A door's 2 mm steel skin is free between two upright tubes 484 mm apart, and drums and gives when it is pushed near its handle. Something on its inner face must stiffen it there, against a hand's push of 200 N at mid-width. The uprights are 25 mm deep from the skin, and nothing may stand out beyond them. One door is made for each of 40 products a year.

Depth stiffens a skin far better than thickness. A channel, 100 mm wide and 20 mm deep, stands with its two flanges on the skin and makes a closed box with it, 5 mm below the uprights' inner faces.

Taken as a beam that only rests at its ends, and without counting the skin, 200 N at the middle gives about 54 MPa and 0.3 mm of give. The length of 482 mm ends 1 mm short of the upright on either side, so the stiffened strip still reaches to where the frame takes over. A full 484 mm would leave no play, and the channel wouldn't go in if welding had drawn the uprights together by even a millimetre.

It is cut from 2 mm DC01, like the skin, so that the two weld together without burning through, and folded twice on the brake.

The model, in build123d:

```python
"""Service stiffener. Its web lies on z = 0, and its flanges rise to the skin's inner face at z = 20."""

from build123d import *

BEAM = 100
BEAM_Y = (62, 938, 1814)  # front, middle and rear beam
POST = 80
REAR = BEAM_Y[2] + BEAM / 2
GANTRY_Y = (1015, REAR - POST / 2)
BAYS = ((BEAM_Y[0] + POST / 2, GANTRY_Y[0] - POST / 2), (GANTRY_Y[0] + POST / 2, GANTRY_Y[1] - POST / 2))
SHEET = 2
LOCK_POST_W = 150
SERVICE_Y = (BAYS[1][0] + LOCK_POST_W, BAYS[1][1])  # the door's clear opening
STIFFENER_W = 100
STIFFENER_PLAY = 1  # at each end, as welding may draw the uprights together
SERVICE_STILE_Y = (SERVICE_Y[0] + 25, SERVICE_Y[1] - 30)
STILE_W = 40
UP = (0, 0, 1)
FRONT = (0, -1, 0)
BACK = (0, 1, 0)
LEFT = (-1, 0, 0)
RIGHT = (1, 0, 0)


def slab(x0, x1, y0, y1, z0, z1, radius=0, along=Axis.Z, mode=Mode.ADD):
    """A block between its faces, with the edges along one axis rounded."""
    block = Solid.make_box(x1 - x0, y1 - y0, z1 - z0, Plane((x0, y0, z0)))
    add(block.fillet(radius, block.edges().filter_by(along)) if radius else block, mode=mode)


def folded(line, t, width, on=Plane.XY):
    """A bent strip: the sheet lies to the left of the line and is extruded both ways. The inside radius is one thickness."""
    points = [Vector(*p) for p in line]
    runs = [(b - a).normalized() for a, b in zip(points, points[1:])]
    lefts = [Vector(-r.Y, r.X) for r in runs]
    mitres = [lefts[0], *((a + b) / (1 + a.dot(b)) for a, b in zip(lefts, lefts[1:])), lefts[-1]]
    others = [p + m * t for p, m in zip(points, mitres)]
    with BuildSketch(on.offset(-width / 2), mode=Mode.PRIVATE) as section:
        Polygon(*[(p.X, p.Y) for p in points + others[::-1]], align=None)
        for k in range(1, len(points) - 1):
            inside, outside = (others[k], points[k]) if runs[k - 1].cross(runs[k]).Z > 0 else (points[k], others[k])
            for corner, radius in ((inside, t), (outside, 2 * t)):
                fillet(section.vertices().sort_by_distance(corner)[0], radius)
    extrude(section.sketch.faces(), width, dir=on.z_dir)


def tray(length, width, depth, t, sides="NSEW"):
    """A sheet on z = 0, centred, with flanges folded up on the sides named; its corners are notched to the bends."""
    x0, x1 = -length / 2 + 2 * t * ("W" in sides), length / 2 - 2 * t * ("E" in sides)
    y0, y1 = -width / 2 + 2 * t * ("S" in sides), width / 2 - 2 * t * ("N" in sides)
    slab(x0, x1, y0, y1, 0, t)
    for side in sides:
        out = Vector({"N": BACK, "S": FRONT, "E": RIGHT, "W": LEFT}[side])
        reach, run, middle = (width / 2, x1 - x0, ((x0 + x1) / 2, 0, 0)) if side in "NS" else (length / 2, y1 - y0, (0, (y0 + y1) / 2, 0))
        folded([(reach - 4 * t, 0), (reach, 0), (reach, depth)], t, run, Plane(middle, x_dir=out, z_dir=out.cross(Vector(UP))))


SERVICE_RAIL_L = SERVICE_STILE_Y[1] - SERVICE_STILE_Y[0] - STILE_W

with BuildPart() as channel:
    tray(SERVICE_RAIL_L - 2 * STIFFENER_PLAY, STIFFENER_W, 20, SHEET, "NS")

result = channel.part
```
